Under the head of a robot's tower hangs a shelf with an inertial sensor on top and a camera below. A pair of these parts, one on each side, carries it. Datum: the middle of this part's top edge.

- Above is a flat block. Two M3 screws come down through it, 15 mm to the front and rear of the datum.
- The shelf's top face lies 68.6 mm below the datum. Two M3 screws come up through it, also at ±15 mm.
- The shelf reaches 28 mm to the front and rear.
- The sensor's housing stands 8 mm inwards from the part's middle plane.
- The pair carries about 0.35 kg and must keep the shelf square to the block when robots collide.
- 12 a year.

The screws enter at the edges, so the plate must be thick enough to be threaded there. In 6.35 mm plate an M3 thread leaves 1.7 mm on each side. Thinner sheet would need bent flanges, and those would flex.

The blank is 48 mm wide and 68.6 mm long. At ±15 mm the threads keep 7.5 mm of metal to the ends, and the width resists rocking to the front and rear. They are 8 mm deep.

It is laser-cut from 6061, then drilled and tapped in a jig. Top and bottom edges carry the same pattern, so the plate cannot be fitted upside down in any way that matters for the screws. An 8 mm hole lies on the centre line, 24 mm below the top edge. The plate's inner face stays 4.8 mm from the sensor.

The part in build123d (millimetres):

```python
"""Hanger plate. Z runs up and Y to the rear; the datum, the middle of the top edge, lies at (0, 0, 594)."""

from functools import cache
from math import acos, sin, tan
from build123d import *

plate_6 = 6.35
pitch = {2.5: 0.45, 3: 0.5, 4: 0.7, 5: 0.8, 6: 1, 12: 1.75}
tower_top_z = (594, 616)
hanger_half = 28
hanger_screw_y = 15
hanger_hole = (0, 570)
sensor_shelf_z = 519
X, Y, Z = Vector(1, 0, 0), Vector(0, 1, 0), Vector(0, 0, 1)
CUT = Mode.SUBTRACT


def both(half):
    return -half, half


def outline(points, chamfered=False):
    """A face through corners (u, v), or (u, v, size) where the corner is rounded or chamfered."""
    corners, runs, edges = [Vector(*p[:2]) for p in points], [], []
    for k, (corner, point) in enumerate(zip(corners, points)):
        if len(point) == 2:
            runs.append([corner])
            continue
        back, on = (corners[k - 1] - corner).normalized(), (corners[(k + 1) % len(corners)] - corner).normalized()
        half = acos(back.dot(on)) / 2
        reach = point[2] if chamfered else point[2] / tan(half)
        crown = [] if chamfered else [corner + (back + on).normalized() * point[2] * (1 / sin(half) - 1)]
        runs.append([corner + back * reach, *crown, corner + on * reach])
    for run, following in zip(runs, runs[1:] + runs[:1]):
        if len(run) > 1:
            edges.append(Edge.make_three_point_arc(*run) if len(run) == 3 else Edge.make_line(*run))
        if (following[0] - run[-1]).length > 1e-6:
            edges.append(Edge.make_line(run[-1], following[0]))
    return Face(Wire(edges))


def across(axis, at):
    """The sketch plane square to an axis: (y, z) on X, (x, z) on Y, (x, y) on Z."""
    return Plane.YZ.offset(at) if axis is X else Plane.XZ.offset(-at) if axis is Y else Plane.XY.offset(at)


def prism(axis, points, span, mode=Mode.ADD):
    with BuildSketch(across(axis, span[0])) as sketch:
        add(outline(points))
    extrude(sketch.sketch, span[1] - span[0], dir=axis, mode=mode)


def block(x, y, z, radius=0, mode=Mode.ADD, axis=Z):
    """A block between limits, its edges along the axis rounded."""
    u, v, span = (y, z, x) if axis is X else (x, z, y) if axis is Y else (x, y, z)
    prism(axis, [(u[i], v[j], radius)[:3 if radius else 2] for i, j in ((0, 0), (1, 0), (1, 1), (0, 1))], span, mode)


def boss(axis, centres, d, span, mode=Mode.ADD):
    with BuildSketch(across(axis, span[0])) as sketch:
        with Locations(*centres):
            Circle(d / 2)
    extrude(sketch.sketch, span[1] - span[0], dir=axis, mode=mode)


def holes(points, way, profile):
    """Holes that open toward "way" at the points, with the profile (diameter, depth)."""
    section = Plane.XZ * outline([(0, 0), *[(d / 2, -depth) for d, depth in profile], *[(0, -profile[-1][1])] * bool(profile[-1][0])])
    with Locations(*[Plane(point, z_dir=way) for point in points]):
        add(Solid.revolve(section, 360, Axis.Z), mode=CUT)


def tapped(points, way, m, depth):
    """A blind thread, drilled three pitches deeper."""
    core, floor = m - pitch[m], depth + 3 * pitch[m]
    holes(points, way, [(m, 0), (m, depth), (core, depth), (core, floor), (0, floor + 0.3 * core)])


@cache
def make_hanger_plate():
    with BuildPart() as part:
        low, high = sensor_shelf_z + plate_6, tower_top_z[0]
        block(both(plate_6 / 2), both(hanger_half - 4), (low, high))
        boss(X, [hanger_hole], 8, both(plate_6 / 2), CUT)
        tapped([(0, y, low) for y in both(hanger_screw_y)], -Z, 3, 8)
        tapped([(0, y, high) for y in both(hanger_screw_y)], Z, 3, 8)
    return part.part


result = make_hanger_plate()
```
